- Job: backbone of a charging robot's column; it guides a lifting carriage. 100 a year.
- Datum: midpoint of the four M10 screws in the bottom face; x across, y to the rear, z up. The section reaches from y = -46 to 38.
- Base plate at z = 0 and top plate at z = 2,068, each held by four M10 screws at (±90, ±28).
- Two guide rails, 23 wide and 1,420 long, centred on x = ±62, z = 1,330, with backs at y = -42. M6 screws at 60 pitch. They must lie parallel.
- A ball screw runs at y = -58. Its nut block, and the carriage's float block above that, reach back to y = -34 over a width of 60; a 10 mm thick switch stands behind each one's end of travel, at x = -24, z = 770 and 1,837. The switches' leads pass through the mast at x = -24, z = 875 and 1,785, in 14 mm holes. The screw's lower mount, with the lift motor, is held by M6 screws at x = ±62, y = -42, z = 527 and 580.
- An electronics tray lies at y = 38, on M5 screws at x = ±90. Covers hang from M5 spacers on the sides, x = ±100, y = ±28. The front's centre cover hangs from M4 spacers instead, two of them on the mast at x = ±20, y = -22, z = 240.
- An energy chain's anchor is held by M5 screws on the left side, x = -100, y = 28, z = 1,321 and 1,339.
- Load: 670 Nm of overhang in any direction, plus 170 Nm of twist.
- Dry column interior, -20 to +45 °C.

A constant section 2,068 mm long, with seats on every side, suits an extrusion in 6063-T6. It is sawn to length, and only what must be accurate is milled.

Three closed cells with 4 mm walls take bending and twist. Behind the rails the wall is 11 mm, so each M6 screw has 11 mm of thread. A 4 mm shoulder stands at each rail's outer edge. Pads and shoulders are milled in one set-up, so rails pushed against them lie parallel.

Between the pads a recess 80 wide and 20 deep makes room for the nut block, float block and switches. Its floor at y = -22 puts the switch faces 2 mm behind the blocks.

Each corner has a screw port, tapped M10 for 32 mm below and 26 mm above. In the weak direction the screws are 56 mm apart: 670 / (2 x 0.056) = 6 kN each. The ports' thick corners also take the M5 threads for tray, covers and the chain's anchor.

CAD program (CadQuery, mm):

```python
"""Mast."""

import cadquery as cq

SIDES = (-1, 1)
PITCH = {10: 1.5}
COVER_SCREW_Z, PLINTH_SCREW_Z = (260, 797, 1924), 100
HANGING_SCREW_Z = 1560
BASE_T = 20
MAST_W, MAST_D, MAST_WALL, MAST_BACK, MAST_TOP = 200, 76, 4, 32, 2088
PORT, PORT_BOSS, RECESS_W, RECESS_Y = (90, 28), 20, 80, -22
CENTRE_SCREW_X, CENTRE_SCREW_Z = 20, COVER_SCREW_Z[0]
STROKE, CARRIAGE_Z = 800, 1350
RAIL_W = 23
RAIL_X, RAIL_Y, RAIL_PAD, RAIL_L, RAIL_PITCH, RAIL_SHOULDER = 62, -42, 32, 1420, 60, 4
NUT_Z = -165
FOOT_Z = 535
FOOT_SCREW_Z = (12, 65)
SWITCH_X = -24
GROMMET_D = 14
GROMMET_Z = (895, 1805)
TRAY_SCREW_Z = (220, 660, 1080, 1500)
FLOAT_Z = 92
FLOAT_H = 40
SWITCH_Z = (CARRIAGE_Z + NUT_Z - STROKE / 2 + 5, CARRIAGE_Z + FLOAT_Z + (FLOAT_H + STROKE) / 2 - 5)  # nut block and float block pass 2 mm from them, just before the lift's end stops


def outline(points):
    """A polygon whose corners are rounded by their own third number."""
    corners = [p[:2] for p in points]
    sketch = cq.Sketch().polygon(corners + corners[:1])
    for x, y, r in points:
        if r:
            sketch = sketch.vertices(cq.selectors.NearestToPointSelector((x, y, 0))).fillet(r).reset()
    return sketch


MAST_L = MAST_TOP - BASE_T
PORTS = [(i * PORT[0], j * PORT[1]) for i in SIDES for j in SIDES]
RAIL_EDGE = RAIL_X + RAIL_W / 2


def mast_profile():
    """Three cells, two rail pads with the shoulders that the rails are pushed against, a recess for the ball screw, and a screw port in each corner."""
    x, y, recess, boss = MAST_W / 2, MAST_D / 2, RECESS_W / 2, PORT_BOSS
    pad, back = RAIL_X + RAIL_PAD / 2, MAST_BACK
    shoulder = [(RAIL_EDGE, RAIL_Y, 0), (RAIL_EDGE, RAIL_Y - RAIL_SHOULDER, 0), (pad, RAIL_Y - RAIL_SHOULDER, 1)]
    half = [(recess, RECESS_Y, 2), (recess, RAIL_Y, 0), *shoulder, (pad, -y, 1), (x, -y, 3), (x, y, 3), (x - boss, y, 1), (x - boss, back, 2)]
    cell = [(recess + MAST_WALL, RAIL_Y + 11), (x - boss, RAIL_Y + 11), (x - boss, boss - y), (x - MAST_WALL, boss - y), (x - MAST_WALL, y - boss), (x - boss, y - boss), (x - boss, back - MAST_WALL), (recess + MAST_WALL, back - MAST_WALL)]

    body = cq.Workplane("XY").placeSketch(outline(half + [(-a, b, r) for a, b, r in half[::-1]])).extrude(MAST_L)
    middle_cell = (
        cq.Workplane("XY", origin=(0, RECESS_Y + MAST_WALL, 0))
        .box(RECESS_W, back - RECESS_Y - 2 * MAST_WALL, MAST_L, centered=(True, False, False))
        .edges("|Z").fillet(3)
    )
    side_cell = cq.Workplane("XY").polyline(cell).close().extrude(MAST_L).edges("|Z").fillet(3)
    return (
        body.cut(middle_cell).cut(side_cell).cut(side_cell.mirror("YZ"))
        .copyWorkplane(cq.Workplane("XY", origin=(0, 0, MAST_L)))
        .pushPoints(PORTS).hole(10 - PITCH[10])
    )


PORT_WALL = MAST_W / 2 - PORT[0] - 1
RAIL_COUNT = int(RAIL_L // RAIL_PITCH) + 1
RAIL_SCREW_Z = [CARRIAGE_Z - BASE_T + RAIL_PITCH * (k - (RAIL_COUNT - 1) / 2) for k in range(RAIL_COUNT)]
SIDE_SCREW_Z = (PLINTH_SCREW_Z, HANGING_SCREW_Z, *COVER_SCREW_Z)

mast = mast_profile()

# rails, foot
mast = (
    mast.copyWorkplane(cq.Workplane("XZ", origin=(0, RAIL_Y, 0)))
    .pushPoints([(s * RAIL_X, z) for s in SIDES for z in RAIL_SCREW_Z]).hole(6, 11)
    .pushPoints([(s * RAIL_X, FOOT_Z - BASE_T + z) for s in SIDES for z in FOOT_SCREW_Z]).hole(6, 11)
)

# switches, leads, centre
mast = (
    mast.copyWorkplane(cq.Workplane("XZ", origin=(0, RECESS_Y, 0)))
    .pushPoints([(SWITCH_X, z - BASE_T + s * 6) for z in SWITCH_Z for s in SIDES]).hole(3, MAST_WALL)
    .pushPoints([(SWITCH_X, z - BASE_T) for z in GROMMET_Z]).hole(GROMMET_D, MAST_BACK - RECESS_Y)
    .pushPoints([(s * CENTRE_SCREW_X, CENTRE_SCREW_Z - BASE_T) for s in SIDES]).hole(4, MAST_WALL)
)

# tray
mast = (
    mast.copyWorkplane(cq.Workplane("ZX", origin=(0, MAST_D / 2, 0)))
    .pushPoints([(z - BASE_T, s * PORT[0]) for s in SIDES for z in TRAY_SCREW_Z]).hole(5, PORT_WALL)
)

# left, anchor
mast = (
    mast.copyWorkplane(cq.Workplane("ZY", origin=(-MAST_W / 2, 0, 0)))
    .pushPoints([(z - BASE_T, s * PORT[1]) for s in SIDES for z in SIDE_SCREW_Z]).hole(5, PORT_WALL)
    .pushPoints([(CARRIAGE_Z - BASE_T + s * 9, PORT[1]) for s in SIDES]).hole(5, PORT_WALL)
)

# right
mast = (
    mast.copyWorkplane(cq.Workplane("YZ", origin=(MAST_W / 2, 0, 0)))
    .pushPoints([(s * PORT[1], z - BASE_T) for s in SIDES for z in SIDE_SCREW_Z]).hole(5, PORT_WALL)
)

# lower ports, upper ports
mast = (
    mast.copyWorkplane(cq.Workplane("YX"))
    .pushPoints([(y, x) for x, y in PORTS]).hole(10, 32)
    .copyWorkplane(cq.Workplane("XY", origin=(0, 0, MAST_L)))
    .pushPoints(PORTS).hole(10, 26)
)

result = mast
```
